The motor of a small servo needs a pinion on its 1.5 mm ground steel shaft. It turns at up to 11,000 rpm in both directions, passes 3.6 mN m at stall, and must never slip.

Heights are from the motor's front face, in mm. The motor's own boss ends at 1.3 and the shaft at 3.6. The mating wheel is nylon: 38 teeth, module 0.3, 20°, tip 11.65, face from 2.4 to 3.4, centre 7.0 from the shaft. Once the housing's mould is corrected, the centres may still be up to 0.07 too close, swelling of the nylon included. The reduction is 4.2.

Around the pinion is a fixed bore of 4.0, closed at height 4.0. We fit 200,000 a year with a hand press.

A reduction of 4.2 against 38 teeth gives 9. Without a shift so few teeth would be undercut, so the profile is moved out by 0.55 module, to a 3.5 mm tip circle.

The root is a compromise. The wheel's tips come within 7.0 − 5.825 = 1.175 mm of the shaft's axis. Cutting the root to 2.16 mm diameter leaves 0.095 mm, enough for centres 0.07 mm too close. It also leaves only 0.34 mm of wall round the bore. A plastic would creep loose there, so the pinion is brass.

The bore is reamed to 1.48 mm for a 0.02 mm press. The grip is estimated at 23 mN m or more, over six times the stall torque. The thin wall yields a little as it goes on, so the joint must be tested.

The blank is turned from rod, drilled and reamed, then hobbed on its bore so that the teeth run true. It is 2.0 mm long and overlaps the wheel at both faces.

CAD program (CadQuery, mm):

```python
"""Motor pinion. Brass, pressed on the motor's shaft. z = 0 is its end toward the motor, 1.6 above the motor's front face; the other end is flush with the shaft's"""

import math
import cadquery as cq


class Stage:
    def __init__(self, module, pinion, wheel, centres, shift, pinion_tip, wheel_tip, backlash):
        self.module, self.pinion, self.wheel, self.centres = module, pinion, wheel, centres
        self.shift, self.pinion_tip, self.wheel_tip, self.backlash = shift, pinion_tip, wheel_tip, backlash


STAGE_1 = Stage(0.3, 9, 38, 7.0, 0.55, 3.5, 11.65, 0.2)
PRESSURE_ANGLE, TIP_GAP = 20, 0.25  # the gap in modules
MOTOR_SHAFT_D = 1.5
PINION_L = 2.0
PINION_LEAD_IN = 0.1
PINION_PRESS = 0.02
PINION_ROOT_D, PINION_ROOT_W, PINION_ROOT_R = 2.16, 0.35, 0.12  # hobbed deep, to clear the mating wheel's tips when its nylon swells


def polar(radius, angle):
    return radius * math.cos(angle), radius * math.sin(angle)


def teeth(z, stage, pinion):
    """The involute outline of a stage's pinion or wheel at height z, with a tooth on +x. Each root is one arc, tangent to both flanks."""
    module, alpha, both = stage.module, math.radians(PRESSURE_ANGLE), stage.pinion + stage.wheel
    working = math.acos(module * both / 2 * math.cos(alpha) / stage.centres)
    gears = [(stage.pinion, stage.pinion_tip / 2), (stage.wheel, stage.wheel_tip / 2)]
    (count, tip), (mate_count, mate_tip) = gears if pinion else gears[::-1]
    base, mate_base = (module * n / 2 * math.cos(alpha) for n in (count, mate_count))

    def involute(angle):
        return math.tan(angle) - angle

    shifted, spread = 2 * stage.shift * math.tan(alpha), both * (involute(working) - involute(alpha))
    thickness = math.pi / 2 + (shifted - stage.backlash if pinion else spread - shifted)
    half_tooth = thickness / count + involute(alpha)

    def flank(roll, tooth, side):
        angle = 2 * math.pi * tooth / count + side * (half_tooth - involute(math.atan(roll)))
        return polar(base * math.hypot(1, roll), angle)

    def root(roll):
        normal = math.pi / count - half_tooth + roll
        return base * (roll + (1 - math.sin(normal)) / math.cos(normal))

    # The flank runs down past the lowest contact, until the root clears the mate's tip
    start = max(stage.centres * math.sin(working) - math.sqrt(mate_tip ** 2 - mate_base ** 2), 0) / base
    while start > 0 and root(start) > stage.centres - mate_tip - TIP_GAP * module:
        start = max(start - 0.002, 0)
    end = math.sqrt((tip / base) ** 2 - 1)
    rolls = [math.sqrt(start ** 2 + (end ** 2 - start ** 2) * (k / 5) ** 1.5) for k in range(6)]
    plan = cq.Workplane("XY", origin=(0, 0, z)).moveTo(*flank(start, 0, -1))
    for tooth in range(count):
        plan = (
            plan.spline([flank(roll, tooth, -1) for roll in rolls[1:]], includeCurrent=True)
            .threePointArc(polar(tip, 2 * math.pi * tooth / count), flank(end, tooth, 1))
            .spline([flank(roll, tooth, 1) for roll in rolls[-2::-1]], includeCurrent=True)
            .threePointArc(polar(root(start), 2 * math.pi * (tooth + 0.5) / count), flank(start, tooth + 1, -1))
        )
    return plan.close()


r = (MOTOR_SHAFT_D - PINION_PRESS) / 2
roots = (
    cq.Workplane("XY")
    .polarArray(PINION_ROOT_D / 2 + STAGE_1.module, 180 / STAGE_1.pinion, 360, STAGE_1.pinion)
    .rect(2 * STAGE_1.module, PINION_ROOT_W)
    .extrude(PINION_L)
    .edges("|Z")
    .fillet(PINION_ROOT_R)
)
bore = (
    cq.Workplane("XZ")
    .polyline([(0, 0), (r + PINION_LEAD_IN, 0), (r, PINION_LEAD_IN), (r, PINION_L), (0, PINION_L)])
    .close()
    .revolve(360, (0, 0, 0), (0, 1, 0))
)
pinion = teeth(0, STAGE_1, True).extrude(PINION_L).cut(roots).cut(bore)

result = pinion
```
